Four of these posts carry a shaker's platform above its driven table, through the floor of a humid chamber that is disinfected at 120 °C. Taking the table's top as zero, the platform's underside lies at 188.1 mm. The table offers a 9 mm hole through 10 mm of iron; the platform, 7.94 mm thick, has a 6.6 mm hole countersunk for M6. Directly under the platform, each post holds and seals a bellows cap 22 mm high with a 16 mm bore, using a 13 x 1.5 mm O-ring. The post passes a 56 mm opening whose centre it circles at 12.7 mm. At 400 rpm the loaded platform pulls sideways with 460 N, shared by all four. With 600 machines a year, that makes 2,400 posts.

Each post takes 115 N. Treated as a plain cantilever, that is 115 x 188 = 21.6 N·m at the foot. A 20 mm bar with an M8 thread in its end then sees 28 MPa, and 5.3 mm of the opening stays free all round. Stainless 304 suits the wet end, and a round part with threads on its axis is turned from bar.

The top 22 mm is reduced to 15.93 mm, so the cap slips on and rests on a shoulder. This spigot ends 0.3 mm short of the platform: the M6 screw then clamps the cap between platform and shoulder and leaves no play. A groove with a 13.6 mm root leaves 1.2 mm for the 1.5 mm ring, a squeeze of one fifth. Both threads are tapped 17 mm deep.

The model, in build123d:

```python
"""Upright."""

from build123d import *

THICK_PLATE = 6.35
TAP_DRILL = {3: 2.5, 4: 3.3, 5: 4.2, 6: 5, 8: 6.8, 10: 8.5}
BOTTOM = 72
PAN_TOP = BOTTOM + THICK_PLATE
BASE_H = 35
TABLE_H = 22
BEARING_SUNK = 5.7
SHAFT_L = 52
CHEEK_H = 10
PIN_SHOULDER = 8
UPRIGHT_THREAD = (17, 21)
SHAFT_Z = PAN_TOP + BASE_H - BEARING_SUNK
PIN_Z = SHAFT_Z + SHAFT_L + CHEEK_H + PIN_SHOULDER
TABLE_TOP = PIN_Z - BEARING_SUNK + TABLE_H
PLATFORM_T = 7.94
PLATFORM_Z = 390
UPRIGHT_D = 20
SPIGOT_D = 15.93
UPRIGHT_L = PLATFORM_Z - PLATFORM_T - TABLE_TOP
SPIGOT_TOP = UPRIGHT_L - 0.3
RING_ROOT, RING_GROOVE, RING_Z = 13.6, 2, UPRIGHT_L - 10  # squeezes an O-ring 13 x 1.5 by a fifth
SEAT_H = 22
UP = (0, 0, 1)
DOWN = (0, 0, -1)
RIGHT = (1, 0, 0)
BELOW = (Align.CENTER, Align.CENTER, Align.MAX)
CUT = Mode.SUBTRACT


def at(x, y, z, out=UP):
    """A place whose own z points along out; on an upright face its own y points up."""
    return Location(Plane((x, y, z), x_dir=RIGHT if out[2] else (-out[1], out[0], 0), z_dir=out))


def drill(d, places, depth=15):
    with Locations(*places):
        Cylinder(d / 2, depth, align=BELOW, mode=CUT)


def blind_thread(m, place, tapped, drilled):
    drill(m, [place], tapped)
    drill(TAP_DRILL[m], [place], drilled)


def outline(*corners):
    """A polygon; a corner's third number rounds it."""
    with BuildSketch() as shape:
        with BuildLine():
            Polyline([c[:2] for c in corners], close=True)
        make_face()
        for x, y, r in (c for c in corners if len(c) == 3):
            fillet(shape.vertices().sort_by_distance((x, y, 0))[0], r)
    return shape.sketch


def window(w, h, x=0, y=0, r=0):
    return outline(*[(x + s * w / 2, y + t * h / 2, r)[:3 if r else 2] for s, t in ((-1, -1), (1, -1), (1, 1), (-1, 1))])


def spin(shape, mode=Mode.ADD):
    with BuildSketch(Plane.XZ) as sketch:
        add(shape)
    revolve(sketch.sketch.faces(), Axis.Z, mode=mode)


r, spigot, seat = UPRIGHT_D / 2, SPIGOT_D / 2, UPRIGHT_L - SEAT_H
with BuildPart() as upright:
    spin(outline((0, 0), (r, 0), (r, seat), (spigot, seat), (spigot, SPIGOT_TOP - 0.5), (spigot - 0.5, SPIGOT_TOP), (0, SPIGOT_TOP)))
    spin(window(4, RING_GROOVE, RING_ROOT / 2 + 2, RING_Z), CUT)
    blind_thread(8, at(0, 0, 0, DOWN), *UPRIGHT_THREAD)
    blind_thread(6, Pos(Z=SPIGOT_TOP), *UPRIGHT_THREAD)

result = upright.part
```
